Cover the hot lid of a vacuum chamber, so that users touch a guard and not the lid, which runs at up to 150 °C. The cover also carries the handle that opens it.

Datum: the lid's centre at deck level, y toward the hinge.
- The lid is 290 mm across, and its heater's top is at 33 mm.
- Two hinged arms, 14 mm wide, run along x = ±109 with their tops at 40.5 mm. Each has clearance holes for M3 screws from below, at y = -147 and 140. At y = 0 the head of the screw that holds the lid, 10 mm across, stands 1 mm above each arm's top.
- The handle takes two M6 screws from below, 90 mm apart, at y = -84.
- Arms and gas springs leave through the rear between 85 and 116 mm on each side, and a heater lead leaves at the middle.
- A fixed hinge housing begins at y = 178.

Allow a 50 N pull on the handle. The cover must clear the deck. We build 30 a year.

Thirty covers a year don't pay for a press tool, so this one is milled from 6061 plate, the outside first, and coated. It measures 316 x 345 x 45 mm and hangs 2 mm above the deck. Inside, the 290 mm lid has more than 10 mm at each side.

The roof is 6.5 mm thick where the arms and the handle are fixed. That gives the M3 threads 5 mm of depth. Their core holes go 6 mm deep and leave 0.5 mm, so they must be milled flat at the end: the point of a 2.5 mm drill is 0.75 mm long and would break through. Between these places it is thinned to 2.5 mm, since every gram there must be lifted with the lid. This also clears the screw heads on the arms by 3 mm.

The walls are 2.5 mm. The 12 mm rounding of the top edge leaves only about 1 mm at the inside corner, which a guard can bear but a hard knock may dent.

Two notches in the rear wall, full inside height, pass arms and springs. A third, 28 mm wide, passes the heater lead.

CAD program (CadQuery, mm):

```python
"""Lid cover. z = 0 is its lower edge, 2 mm above the deck."""

import cadquery as cq

COVER, COVER_R, COVER_EDGE = (316, 345, 45), 25, 12
HANDLE_PITCH = 90
LID_HANDLE_Y = -84
LID_ARM_OFF = 109
COVER_SCREW_Y = (-147, 140)
COVER_WALL = 2.5
COVER_PAD = 6.5
STRUT_OFF = 94
BOTH = (-1, 1)
CLEAR = {3: 3.4, 4: 4.5, 5: 5.5, 6: 6.6, 8: 9}
TAP_DRILL, PITCH = {3: 2.5, 4: 3.3, 5: 4.2, 6: 5, 8: 6.8}, {3: 0.5, 4: 0.7, 5: 0.8, 6: 1, 8: 1.25}


def drill(body, d, points, z, depth):
    """Round holes upwards from height z."""
    return body.cut(cq.Workplane("XY", origin=(0, 0, z)).pushPoints(points).circle(d / 2).extrude(depth))


def tap(body, d, points, z, depth):
    """Blind threads, their core holes two pitches deeper."""
    body = drill(body, d, points, z, depth)
    return drill(body, TAP_DRILL[d], points, z, depth + 2 * PITCH[d])


def block(width, length, height, radius, y=0):
    """A block standing on z = 0 with rounded upright edges."""
    return (
        cq.Workplane("XY", origin=(0, y, 0))
        .box(width, length, height, centered=(True, True, False))
        .edges("|Z")
        .fillet(radius)
    )


def cover_block(inset, height):
    return block(COVER[0] - 2 * inset, COVER[1] - 2 * inset, height, COVER_R - inset)


COVER_HOLES = [(s * HANDLE_PITCH / 2, LID_HANDLE_Y) for s in BOTH]
COVER_ROOM = COVER[2] - COVER_PAD
COVER_NOTCHES = [((-14, 14), 32), *[((s * (STRUT_OFF - 10), s * (LID_ARM_OFF + 8.5)), COVER_ROOM) for s in BOTH]]  # for the heater's leads, the arms and the springs

cover = cover_block(0, COVER[2]).faces(">Z").edges().fillet(COVER_EDGE)
cover = cover.cut(cover_block(COVER_WALL, COVER_ROOM))

# thins the roof between its fixings
thin_y = (LID_HANDLE_Y + 14, COVER_SCREW_Y[1] - 10)
cover = cover.cut(
    block(COVER[0] - 2 * COVER_EDGE, thin_y[1] - thin_y[0], COVER[2] - COVER_WALL, 16, y=sum(thin_y) / 2)
)

for xs, top in COVER_NOTCHES:
    cover = cover.cut(
        cq.Workplane("XZ", origin=(0, COVER[1] / 2, 0))
        .center(sum(xs) / 2, top / 2)
        .rect(abs(xs[1] - xs[0]), top)
        .extrude(COVER_WALL)
    )

cover = drill(cover, CLEAR[6], COVER_HOLES, COVER_ROOM, COVER_PAD)
cover = tap(cover, 3, [(s * LID_ARM_OFF, y) for s in BOTH for y in COVER_SCREW_Y], COVER_ROOM, 5)

result = cover
```
